The first pinion of a gear reducer sits in the end of a hollow input shaft. The datum is that shaft's 30 mm end face.

- Shaft: bore 18 H6, 25.5 mm deep from the datum, in steel 30 to 46 mm across. The bore opens into the motor's space, so the joint must also keep oil back.
- Mating wheel: 74 teeth, module 1.5, left-hand helix of 14.07 degrees, no profile shift, 75 mm centre distance. Its teeth lie 1 to 21 mm beyond the datum. The pair reduces speed 3.2 times.
- Another shaft's end turns 24.5 mm beyond the datum on the same axis.
- Torque: 16.4 N m at 1,750 rpm both ways, 33 N m at starts.
- The maker cannot grind teeth after hardening.
- 4,000 a year.

Since the flanks cannot be ground, they must keep their hobbed form through hardening. I use 31CrMoV9, tempered, hobbed and then nitrided, which needs no quench.

The ratio and centre distance give 23 teeth with a right-hand helix. They are 22 mm wide, 1 mm past the wheel at each end, so small errors in position cost no contact. That leaves 2.5 mm to the next shaft. The tooth ends are chamfered 1 mm.

The pinion is held by a plain shank, 18.04 mm across and 24 long, pressed in with 0.018 to 0.040 mm of grip. By estimate it slips at 75 N m or more, over twice the starting torque. It needs no key, and the tight fit closes the bore against oil. As the shank is thinner than the 31.8 mm tooth root, the hob runs out freely over it.

The model, in CadQuery:

```python
"""Input pinion."""

import cadquery as cq
from math import acos, atan, cos, degrees, pi, sin, tan, radians

CENTRES = 75  # from the pinion's axis to the mating wheel's
BACKLASH = 0.07  # off each tooth
SEAT_LEAD = (0.6, 2)
TOOTH_LEAD = (1, 1)

PINION_1, WHEEL_1 = 23, 74  # teeth
MODULE = 1.5
HELIX = acos(MODULE * (PINION_1 + WHEEL_1) / (2 * CENTRES))  # right-handed
WIDTH = 20 + 2
PITCH_R = MODULE * PINION_1 / 2 / cos(HELIX)
TIP_R = PITCH_R + MODULE
LEAD = 2 * pi * PITCH_R / tan(HELIX)

SHANK_D = 18
SHANK_LENGTH = 24
SHANK_GRIP = 0.04
SHANK_R = (SHANK_D + SHANK_GRIP) / 2


def tooth_gap(past):
    """What the hob takes for one gap, running past both ends of the teeth."""
    pressure = atan(tan(radians(20)) / cos(HELIX))
    base, root, outside = PITCH_R * cos(pressure), TIP_R - 2.25 * MODULE, TIP_R + 0.2

    def involute(angle):
        return tan(angle) - angle

    def half(r):
        return (pi / 2 + BACKLASH / MODULE) / PINION_1 - involute(pressure) + involute(acos(min(1, base / r)))

    radii = [root + (outside - root) * k / 5 for k in range(6)]
    left, right = ([(r * cos(half(r)), side * r * sin(half(r))) for r in radii] for side in (1, -1))
    length = WIDTH + 2 * past
    return (
        cq.Workplane("XY", origin=(0, 0, -past))
        .spline(right)
        .threePointArc((outside, 0), left[-1])
        .spline(left[::-1])
        .threePointArc((root, 0), right[0])
        .close()
        .twistExtrude(length, degrees(2 * pi * length / LEAD), combine=False)
    )


# shank and toothed head, with a lead-in at each outer corner
blank = (
    cq.Workplane("XZ")
    .polyline([
        (0, -SHANK_LENGTH),
        (SHANK_R - SEAT_LEAD[0], -SHANK_LENGTH),
        (SHANK_R, -SHANK_LENGTH + SEAT_LEAD[1]),
        (SHANK_R, 0),
        (TIP_R - TOOTH_LEAD[0], 0),
        (TIP_R, TOOTH_LEAD[1]),
        (TIP_R, WIDTH - TOOTH_LEAD[1]),
        (TIP_R - TOOTH_LEAD[0], WIDTH),
        (0, WIDTH),
    ])
    .close()
    .revolve(360, (0, 0, 0), (0, 1, 0))
)

# one gap lies on x at the middle of the face
PAST = 1
gap = tooth_gap(PAST).val()
half_twist = 180 * (WIDTH + 2 * PAST) / LEAD
gaps = (
    cq.Workplane("XY")
    .polarArray(0, -half_twist, 360, PINION_1)
    .eachpoint(lambda place: gap.moved(place))
)

result = blank.cut(gaps)
```
